An optical encoder needs a small hollow shaft that carries its glass disc and turns with the motor at up to 3,000 rpm. Heights start at the motor shaft's collar, on which the part stands. A stub 8.98 mm thick and 14 mm long rises from the collar, with an M4 thread in its end. Two bearings with 12 mm bores lie at 2.1 to 7.1 and 7.3 to 12.3 mm; their inner rings are 14.9 mm outside. The disc has a 14.1 mm bore and must rest at 15 mm. A fixed mask lies just under it, from 12 mm radius outward, and a circuit board with a 10 mm hole starts at 18.3 mm. The disc must run true, since its gap to the mask is 0.4 mm. Production is 8,000 a year.

Runout at the disc spoils the signal, so the 11.98 mm journal and the 9 mm bore are cut in one chucking. The disc's seat is then turned in a collet that grips the journal. Free-cutting brass C360 suits these thin walls, only 1.5 mm between bore and journal.

A 14.5 mm shoulder at 12.3 mm meets the upper bearing's inner ring and stays clear of the outer one. Above it a 20 mm flange carries the disc at 15 mm and stays inside the mask's 12 mm radius. A 14 mm boss places the disc only roughly, as the 14.1 mm bore leaves 0.05 mm of play all round. At the track's 16 mm radius, a disc that far off centre misreads by up to 0.18 degrees. The disc is glued on, and must be centred by its track, with the hub turning on its journal, before the glue sets.

The bore is 14.5 mm deep, half a millimetre more than the stub, so the M4 screw pulls the hub onto the collar and not onto the stub's end. The screw passes a 4.5 mm hole in a 3 mm end wall. At 17.5 mm overall, the hub stops 0.8 mm short of the board.

CAD program (CadQuery, mm):

```python
"""Encoder hub. The encoder's hollow shaft; z = 0 bears on the motor shaft's collar."""

import cadquery as cq

CLEAR = {2: 2.4, 3: 3.4, 4: 4.5, 10: 11}
LEAD_IN = 0.5
STUB_D = 9
ENCODER_BEARING = (12, 21, 5)  # 6801
FLOAT_FIT = 0.02
SPACER_PAD = 1
MOUNT_T = 0.3
BODY_L = 11
HUB_SHOULDER_D, HUB_SEAT_D, HUB_BOSS_D, HUB_L, HUB_END_WALL = 14.5, 20, 14, 17.5, 3
DISC_LEVEL = 13.7

HUB_TO_BODY = SPACER_PAD + MOUNT_T
HUB_JOURNAL = ENCODER_BEARING[0] - FLOAT_FIT
HUB_SHOULDER, HUB_SEAT = HUB_TO_BODY + BODY_L, HUB_TO_BODY + DISC_LEVEL
HUB_BORE_L = HUB_L - HUB_END_WALL

hub = (
    cq.Workplane("XZ")
    .polyline([
        (STUB_D / 2 + LEAD_IN, 0),
        (HUB_JOURNAL / 2 - 0.3, 0),
        (HUB_JOURNAL / 2, 0.3),
        (HUB_JOURNAL / 2, HUB_SHOULDER),
        (HUB_SHOULDER_D / 2, HUB_SHOULDER),
        (HUB_SHOULDER_D / 2, HUB_SHOULDER + 1),
        (HUB_SEAT_D / 2, HUB_SHOULDER + 1),
        (HUB_SEAT_D / 2, HUB_SEAT),
        (HUB_BOSS_D / 2, HUB_SEAT),
        (HUB_BOSS_D / 2, HUB_L - 0.3),
        (HUB_BOSS_D / 2 - 0.3, HUB_L),
        (CLEAR[4] / 2, HUB_L),
        (CLEAR[4] / 2, HUB_BORE_L),
        (STUB_D / 2, HUB_BORE_L),
        (STUB_D / 2, LEAD_IN),
    ])
    .close()
    .revolve(360, (0, 0, 0), (0, 1, 0))
)

result = hub
```
